A camera quadcopter of 300 g has two guard plates held 25 apart; this is the upper one, and it carries the battery. All positions in mm from the craft's centre, X right, Y to the nose.

- M2 screws into 3.5 spacers: (±85.55, ±43.46), (±43.79, ±73.8), (±55.4, 0), (±21.9, ±12.75), (±16, ±53.7).
- Propellers of 63.5 turn below it at (±49.5, ±37.75).
- Camera cage tabs: 5 long in Y, 2.5 to 2.7 thick, inner faces at x ±11, centred on y 53.7. The cage's front rises from y 62.7 if it is fitted the other way up.
- Battery and action camera: 130 g. Strap 20 wide, running fore and aft; plug 10 x 5.
- Action camera: M2 on a 32 square, sharing the y ±53.7 screws; threads wanted at the tail, clearance holes at the nose.
- Side knock: 150 N on an outermost screw point.
- Yearly need: 2,000.

The battery sits over the centre, so a bar 27 mm wide crosses the plate there and the strap wraps round it through a window on each side. The windows are about 32 mm wide at the bar. Their sides follow the rotors at 41.4 mm radius, which leaves rails 7.65 mm wide beside the 67.5 mm bores to carry a side knock into the deck.

The plate is 1.5 mm FR4, drilled and routed: cheap at this volume, and transparent to the radio.

The tail threads at (±16, -21.7) are broaching nuts, which need 4.2 mm of laminate from centre to edge. The rear bores therefore keep a lobe of 4.4 mm radius round each nut, and 4.25 mm remains to the window. The price is a gap of 1 mm in plan to the blade circle there, against 2 mm elsewhere.

An oval of 19 x 10 mm is large enough for the plug, but the 20 mm strap covers it from below and the battery from above. The plug therefore comes up through a strap window, clear of the strap; the windows are 16.2 mm wide at their narrowest. Three slots and a vee flank the oval. The cage slots have 0.2 mm of play round the thickest tab, and relieved corners.

CAD program (build123d, mm):

```python
"""Top plate."""

from math import atan2, cos, degrees, radians, sin, sqrt
from build123d import *

PLATE_T = 1.5  # unclad sheet, ordered in these thicknesses
CAGE_T = 2.5
CORNER_R = 1.1  # distance within which the nose tongue's sharp tips are sought
FINE_R = 0.6  # inside corners for a 1 mm cutter
BLEND_R = 2
SCREW_HOLE = 2.2
NUT_HOLE = 3.75
CROSS_L = 22
ROTOR_X = 99 / 2
ROTOR_Y = 75.5 / 2
GUARD_OD = 75.6
GUARD_ID = 67.5
RING_POST_R = 36.5
RING_POST_ANGLES = (9, 9 + 90)
LOBE_R = 2.7
SIDE_POST_X = 55.4
CENTRE_POST_X = 21.9
CENTRE_POST_Y = 12.75
END_POST_Y = 53.7
ACTION_CAM = 32  # M2 square for an action camera, which shares two standoff screws
END_POST_X = ACTION_CAM / 2
MOUNT_Y = END_POST_Y - ACTION_CAM
NUT_LOBE_R = 4.4
EYE_R = 3  # material round each clamp screw
TAIL_Y = END_POST_Y + EYE_R
NOSE_Y = 62.5
NOSE_RELIEF_R = 3
SCALLOP_R = 11
SCALLOP_DEPTH = 3.5
RAIL_R = 41.4  # from a rotor to the strap windows
STRAP_BAR = 27
STRAP_WINDOW_Y = 48
STRAP_CORNER_R = 1.4
BROW_R = 50
BROW_SAG = 1
VENT_Y = 0.9
XT30_L = 19  # oval large enough for an XT30 plug, but covered by the strap
XT30_W = 10
VENT_X = 22.8
VENT_W = 1.9
VENT_L = 16
VENT_PITCH = 3.9
VEE_LEG = 11.5
VEE_ANGLE = 50
VEE_Y = 5
DOT_HOLE = 2.8
DOT = (-VENT_X, -2)
TAB_L = 5
TAB_PLAY = 0.2  # in the slots of both guard plates
SHEET_TOLERANCE = 0.2  # on the laminate's thickness; the slots and the tabs leave room for it


def polar(centre, radius, angle):
    return (centre[0] + radius * cos(radians(angle)), centre[1] + radius * sin(radians(angle)))


def bearing(start, end):
    return degrees(atan2(end[1] - start[1], end[0] - start[0]))


def pair(x, y):
    return [(-x, y), (x, y)]


def four(x, y):
    return pair(x, y) + pair(x, -y)


def sharp(sketch, near=None, within=0):
    """The sharp corners of a sketch being built: all, or those within a distance of some points."""
    ends = [(edge.position_at(end), edge.tangent_at(end)) for edge in sketch.edges() for end in (0, 1)]
    found = []
    for vertex in sketch.vertices():
        at = Vector(vertex)
        ways = [way for end, way in ends if (end - at).length < 1e-4]
        if abs(ways[0].dot(ways[1])) < 0.9999 and (near is None or any((at - Vector(p)).length < within for p in near)):
            found.append(vertex)
    return found


ROTOR = (ROTOR_X, ROTOR_Y)
ROTORS = four(*ROTOR)
LOBE_POSTS = [p for angle in RING_POST_ANGLES for p in four(*polar(ROTOR, RING_POST_R, angle))]
RING_POSTS = LOBE_POSTS + pair(SIDE_POST_X, 0)
CLAMP_POSTS = four(CENTRE_POST_X, CENTRE_POST_Y) + four(END_POST_X, END_POST_Y)
POSTS = CLAMP_POSTS + RING_POSTS
REAR_MOUNTS = pair(END_POST_X, -MOUNT_Y)
FRONT_MOUNTS = pair(END_POST_X, MOUNT_Y)
TABS = pair((CROSS_L + CAGE_T + SHEET_TOLERANCE) / 2, END_POST_Y)


def guard_outline():
    """Four discs with screw lobes, joined by the deck, the tail bar and the nose tongue."""
    reach = GUARD_OD / 2 + NOSE_RELIEF_R
    relief = (ROTOR_X - sqrt(reach**2 - (NOSE_Y - ROTOR_Y) ** 2), NOSE_Y)
    with BuildSketch() as outline:
        with Locations(*ROTORS):
            Circle(GUARD_OD / 2)
        with Locations((0, -TAIL_Y)):
            Rectangle(2 * ROTOR_X, TAIL_Y + ROTOR_Y, align=(Align.CENTER, Align.MIN))
        with BuildLine():
            root = polar(ROTOR, GUARD_OD / 2, bearing(ROTOR, relief))
            tip = (relief[0] - NOSE_RELIEF_R, NOSE_Y)
            Polyline((0, ROTOR_Y), ROTOR, root)
            RadiusArc(root, tip, NOSE_RELIEF_R)
            Line(tip, (0, NOSE_Y))
            mirror(about=Plane.YZ)
        make_face()
        with Locations((0, NOSE_Y - SCALLOP_DEPTH + SCALLOP_R)):
            Circle(SCALLOP_R, mode=Mode.SUBTRACT)
        with Locations(*LOBE_POSTS):
            Circle(LOBE_R)
        fillet(sharp(outline, pair(*tip), CORNER_R), FINE_R)
        fillet(sharp(outline), BLEND_R)
    return outline.sketch


def tab_slots():
    """Slots for the cage's tabs, with relieved corners."""
    width, length = CAGE_T + SHEET_TOLERANCE + TAB_PLAY, TAB_L + TAB_PLAY - 2 * FINE_R
    with BuildSketch() as slots:
        with Locations(*TABS):
            Rectangle(width, length)
            with GridLocations(0, length, 1, 2):
                SlotCenterToCenter(CAGE_T, 2 * FINE_R)
    return slots.sketch


with BuildPart() as plate:
    extrude(guard_outline(), PLATE_T)
    with Locations(*pair(*ROTOR)):
        Hole(GUARD_ID / 2)
    with BuildSketch():  # the rear bores leave a lobe round each press nut
        with Locations(*pair(ROTOR_X, -ROTOR_Y)):
            Circle(GUARD_ID / 2 - BLEND_R)
        with Locations(*REAR_MOUNTS):
            Circle(NUT_LOBE_R + BLEND_R, mode=Mode.SUBTRACT)
        offset(amount=BLEND_R)
    extrude(amount=PLATE_T, mode=Mode.SUBTRACT)
    extrude(tab_slots(), PLATE_T, mode=Mode.SUBTRACT)
    with BuildSketch() as windows:  # for the battery strap
        Rectangle(2 * CENTRE_POST_X, 2 * STRAP_WINDOW_Y)
        Rectangle(2 * CENTRE_POST_X, STRAP_BAR, mode=Mode.SUBTRACT)
        with Locations(*ROTORS):
            Circle(RAIL_R, mode=Mode.SUBTRACT)
        with Locations((0, STRAP_WINDOW_Y - BROW_SAG + BROW_R)):
            Circle(BROW_R, mode=Mode.SUBTRACT)
        fillet(sharp(windows), STRAP_CORNER_R)
    extrude(amount=PLATE_T, mode=Mode.SUBTRACT)
    with BuildSketch():  # here a vee, the oval and three plain slots
        with Locations((0, VENT_Y)):
            SlotOverall(XT30_L, XT30_W)
        with Locations((VENT_X, VENT_Y)), GridLocations(0, VENT_PITCH, 1, 3):
            SlotOverall(VENT_L, VENT_W)
        apex = (-VENT_X, VEE_Y)
        for angle in (-VEE_ANGLE, 180 + VEE_ANGLE):
            with Locations(polar(apex, VEE_LEG / 2, angle)):
                SlotCenterToCenter(VEE_LEG, VENT_W, rotation=angle)
    extrude(amount=PLATE_T, mode=Mode.SUBTRACT)
    with Locations(*POSTS, *FRONT_MOUNTS):
        Hole(SCREW_HOLE / 2)
    with Locations(*REAR_MOUNTS):
        Hole(NUT_HOLE / 2)
    with Locations(DOT):
        Hole(DOT_HOLE / 2)

result = plate.part
```
